- Clamps the fixed edge of a rubber flap valve in a pool robot.
- The flap: silicone, 2 mm thick, 116 mm long. Its three holes are 5.4 mm across, on a line at -44, 0 and +44 mm, 6 mm from the edge.
- The flap swings by up to 60° and must be free to bend from 4 mm beyond the screw line.
- Under each hole stands a screw boss for a 2.9 mm thread-forming screw with a 5.5 mm head. Between the bosses, two of a robot's three flaps lie against the chassis's flat floor; the third, on the basket's inlet, has nothing under the strip there.
- The flap must be held along its length, yet no screw may crush it, however hard it is tightened.
- Load when the robot is lifted out: at the inlet, the water that the shut flap holds back, which presses it on its seat; at the two drains in the floor, the water that pushes the flap open, 0.2 m deep on 20 x 102 mm, so about 4 N.
- Pool water, always wet.
- Three per robot make 60,000 a year.

A screw bearing on soft silicone either crushes it or works loose. The strip therefore has a collar at each hole, 5.4 mm across and 1.6 mm high, which passes through the flap and stands on the boss. The screw clamps plastic on plastic, and round each collar the 2 mm flap is always squeezed to 1.6 mm, by a fifth of its thickness.

Between the collars a bar 100 mm long and 2 mm thick keeps the flap's edge from lifting. It is 7 mm wide, so it ends 3.5 mm from the screw line and leaves the bend free.

The collars make it a moulded piece rather than a cut strip. The ABS bar is too limber to squeeze the flap all along: against the flat floor, a fifth's squeeze of silicone of about 2 MPa takes 2.8 N per mm, which would bow the bar by over 2 mm in the 44 mm between screws. It gives way instead, and midway the flap is hardly squeezed. It is stiff enough to keep the edge in place: the 4 N of water at a drain, spread along the bar, bow it by less than 0.1 mm. The mould parts at the face that lies on the flap; the bar's sides have 1 degree of draft, and pins form the 3.2 mm screw holes.

The part in CadQuery (millimetres):

```python
"""Flap strip. It clamps a flap; its collars pass the flap and bear on the screws' bosses."""

import math
import cadquery as cq

DRAFT = 1
FLAP_SCREWS = (-44, 0, 44)
FLAP_HOLE = 5.4
STRIP = (100, 7, 2)
FLAP_GAP = 1.6


def post(d, x, y, z0, z1, draft=0.6):
    """An upright pin or boss, d across at z0, that grows by its draft toward z1."""
    height = abs(z1 - z0)
    r1 = d / 2 + height * math.tan(math.radians(draft))
    return cq.Solid.makeCone(d / 2, r1, height, cq.Vector(x, y, z0), cq.Vector(0, 0, z1 - z0))


length, width, t = STRIP
outline = cq.Sketch().rect(length, width).vertices().fillet(2)
strip = cq.Workplane("XY", origin=(0, 0, FLAP_GAP)).placeSketch(outline).extrude(t, taper=DRAFT)
for x in FLAP_SCREWS:
    strip = strip.union(cq.Workplane(obj=post(FLAP_HOLE, x, 0, 0, FLAP_GAP)))
for x in FLAP_SCREWS:
    strip = strip.cut(cq.Workplane(obj=post(3.2, x, 0, FLAP_GAP + t, 0)))

result = strip
```
